The job: carry a bevel gear on the hollow input of a bought reducer. Zero is the input's rear end, and a housing wall lies 3 mm behind it. From 0 to 20 mm the input has an involute spline, module 1 with 52 teeth. From 20 to 75 mm it has a plain 55 mm bore.

The gear has a 34 mm bore with a 6 mm keyway, from 65.5 to 100 mm. Its hub is 52 mm outside, and its rear end stands in the input's plain bore, 1.5 mm clear all round. Behind it goes a shim, 34 × 43 mm and nominally 0.5 mm thick, which sets the mesh. In front the gear has a 40 mm recess, open to 117 mm, and nothing may stand out of it.

It turns at up to 2,100 rpm with 54 N m at peak, reversing, in grease. The gear must never creep forward. 3,000 a year.

Torque and centring get separate places. A 20 mm spline carries the torque. A 55.02 mm land, 30 mm long and pressed into the plain bore, keeps the gear true. Between them a 49 mm neck gives the hob room to run out.

The land ends at 65 mm, and its face is the shoulder for the shim. The gear's seat is 34.05 mm over the first 22 mm only. That press holds about 260 N m even at a friction of 0.08, and a 20 mm key backs it. The last 17 mm is 0.01 mm under size and just guides the gear.

Against creep there is a groove for a snap ring just in front of the gear, inside its recess. The shaft ends at 104 mm. It is solid 42CrMo4, turned from bar and ground on its seats. At 34 mm, 54 N m gives only 7 MPa.

The model, in CadQuery:

```python
"""J5 input shaft."""

import math
import cadquery as cq

LEAD_IN = 0.5
TIGHT = 0.02
SNUG = 0.01
KEY_LONG = (6, 6, 20)
KEY_SUNK = 3
MODULE, TEETH = 1, 52  # involute, bearing on its flanks only
NECK = (49, 15)  # the step that the hob runs out into
SPLINE = (MODULE * (TEETH + 2), 20)
BORE = 34  # of the large mitre gear
SNAP_GROOVE = (32.4, 1.6, 2.2)
OUTER = [SPLINE, NECK, (55 + TIGHT, 30), (BORE + TIGHT * 2.5, 22), (BORE - SNUG, 17)]
KEY_AT = 76
SPLINE_THIN = 0.02


def flank(module, teeth, backlash, count, addendum=1, dedendum=1.25):
    """(radius, half angle) up an involute flank of 20 degrees."""
    pitch = module * teeth / 2
    base, root, tip = pitch * math.cos(math.radians(20)), pitch - dedendum * module, pitch + addendum * module
    roll = lambda r: math.sqrt((r / base) ** 2 - 1) - math.acos(base / r)
    radii = [root + (tip - root) * k / (count - 1) for k in range(count)]
    return [(r, (math.pi * module - 2 * backlash) / 4 / pitch + roll(pitch) - roll(r)) for r in radii]


def polar(r, angle):
    return (r * math.cos(angle), r * math.sin(angle))


# Turned body, with a lead-in on each edge that stands out
r_spline, r_neck, r_collar, r_seat, r_end = [d / 2 for d, _ in OUTER]
z_neck, z_collar, z_seat, z_end, total = [sum(run for _, run in OUTER[:k + 1]) for k in range(len(OUTER))]
groove_d, groove_width, land = SNAP_GROOVE

shaft = (
    cq.Workplane("XZ")
    .polyline([
        (0, 0),
        (r_spline - LEAD_IN, 0),
        (r_spline, LEAD_IN),
        (r_spline, z_neck - LEAD_IN),
        (r_spline - LEAD_IN, z_neck),
        (r_neck, z_neck),
        (r_neck, z_collar),
        (r_collar - LEAD_IN, z_collar),
        (r_collar, z_collar + LEAD_IN),
        (r_collar, z_seat - LEAD_IN),
        (r_collar - LEAD_IN, z_seat),
        (r_seat, z_seat),
        (r_seat, z_end),
        (r_end, z_end),
        (r_end, total - land - groove_width),
        (groove_d / 2, total - land - groove_width),
        (groove_d / 2, total - land),
        (r_end, total - land),
        (r_end, total - LEAD_IN),
        (r_end - LEAD_IN, total),
        (0, total),
    ])
    .close()
    .revolve(360, (0, 0), (0, 1))
)

# Key seat
key_width, key_height, key_run = KEY_LONG
key_floor = round(2 * r_seat) / 2 - KEY_SUNK
key_seat = (
    cq.Workplane(cq.Plane(origin=(key_floor, 0, KEY_AT), xDir=(0, 0, 1), normal=(1, 0, 0)))
    .slot2D(key_run, key_width)
    .extrude(key_height)
)
shaft = shaft.cut(key_seat)

# Spline teeth
(root, foot), (mid, waist), (tip, crest) = flank(MODULE, TEETH, SPLINE_THIN, 3)
gaps = cq.Workplane("XY").circle(MODULE * (TEETH + 4) / 2)
for k in range(TEETH):
    middle = 2 * math.pi * k / TEETH
    start = polar(root, middle - foot)
    gaps = gaps.lineTo(*start) if k else gaps.moveTo(*start)
    gaps = (
        gaps.threePointArc(polar(mid, middle - waist), polar(tip, middle - crest))
        .lineTo(*polar(tip, middle + crest))
        .threePointArc(polar(mid, middle + waist), polar(root, middle + foot))
    )
gaps = gaps.close().extrude(z_neck)

result = shaft.cut(gaps)
```
